The shaft for a wheel motor: 0.64 N m, 2.2 at peak, 3,000 rpm. Lengths run from its encoder end.

- 0: a magnet, 6 x 2.5, sits in the end and faces an angle sensor. Nothing near it may bend its field.
- 0 to 5 and 27 to 32: ball bearings, 10 x 19 x 5.
- 8 to 24: magnet rotor, bore 20, put on from the encoder end.
- 35 to 44: brake disc, bore 10 with a flat 4.5 from the axis; it floats lengthwise.
- 52 to 64: sun gear, bore 8 with a flat 3 from the axis. It must not creep off. Its sleeve, bore 10.1, reaches back to 48.5.

The planet carrier leaves room up to 67, in a bore of 14 from 64 on. Grease may reach the gear end, the rest runs dry. We need 600 a year.

The magnet decides the material: stainless 303 leaves its field alone, where carbon steel would draw it in. It also turns well. I turn the shaft 66 mm long, mill the flats, and grind the seats in one holding so that bearings and rotor run true.

The magnet's pocket is 6.1 mm wide and 1.5 deep, so 1 mm stands out toward the sensor. Shoulders of 12 mm stop both bearings, and one of 23 mm stops the rotor on its 20 mm seat.

The brake's seat is 9.96 mm with the flat at 4.5, a sliding fit. The flat begins at 34, which is 1 mm before the disc and 2 mm past the bearing. If it began at 35, just where the disc does, the disc would have no room to float toward the encoder end and the brake might not grip fully. At 52 the shaft steps down to 8 mm, and the sun is bonded against that step. The flat leaves 77% of the round, so at peak the bond there carries 2,200 / (0.77 x pi x 8² / 2 x 12) = 2.4 MPa. The flat sets its angle, and an E-clip in a 6 mm groove keeps it on.

The weakest driven section, taken as a 7 mm round beside the flat, sees 33 MPa in torsion.

The part in CadQuery (millimetres):

```python
"""Motor shaft. Its encoder end, the brief's 0, lies at z = -46, and the gear end at z = 20."""

import cadquery as cq

LEG_OUT = -46
SHIELD_SEAT = -41
WALL_BEARING_Z = -19
SUN_BORE, SUN_FLAT, SUN_Z, SUN_END, SUN_GROOVE_D, SUN_GROOVE_W, SHAFT_END = 8, 3, 6, 18, 6, 0.8, 20
BRAKE_BORE, BRAKE_FLAT, SHAFT_FLAT_FROM, MAGNET_POCKET = 10, 4.5, -12, 1.5  # the flat begins 1 before the brake disc, which floats

# diameter, low z, high z, chamfer at the low end, chamfer at the high end
MOTOR_SHAFT = [
    (10.01, LEG_OUT, SHIELD_SEAT, 0.5, 0),
    (12, SHIELD_SEAT, -39, 0.398, 0),
    (19.96, -39, -22, 0.5, 0),
    (23, -22, -20, 0.5, 0.5),
    (12, -20, WALL_BEARING_Z, 0, 0.3),
    (10.01, WALL_BEARING_Z, -13, 0, 0),
    (BRAKE_BORE - 0.04, -13, SUN_Z, 0, 0.4),
    (SUN_BORE - 0.04, SUN_Z, SHAFT_END, 0, 0.5),
]

# One side of the turned section as (radius, z)
points = [(0, LEG_OUT)]
for d, low, high, low_edge, high_edge in MOTOR_SHAFT:
    if low_edge:
        points.append((d / 2 - low_edge, low))
    points += [(d / 2, low + low_edge), (d / 2, high - high_edge)]
    if high_edge:
        points.append((d / 2 - high_edge, high))
points.append((0, SHAFT_END))

shaft = cq.Workplane("XZ").polyline(points).close().revolve(360, (0, 0, 0), (0, 1, 0))

# Magnet pocket
shaft = shaft.cut(
    cq.Workplane("XY", origin=(0, 0, LEG_OUT)).circle(6.1 / 2).extrude(MAGNET_POCKET)
)

# Groove beyond the sun gear
shaft = shaft.cut(
    cq.Workplane("XY", origin=(0, 0, SUN_END))
    .circle(BRAKE_BORE / 2)
    .circle(SUN_GROOVE_D / 2)
    .extrude(SUN_GROOVE_W)
)

# Flats for the brake disc and the sun gear
for flat, start in ((BRAKE_FLAT, SHAFT_FLAT_FROM), (SUN_FLAT, SUN_Z)):
    shaft = shaft.cut(
        cq.Workplane("XY")
        .box(6 - flat, 12, SHAFT_END - start, centered=(False, True, False))
        .translate((flat, 0, start))
    )

result = shaft
```
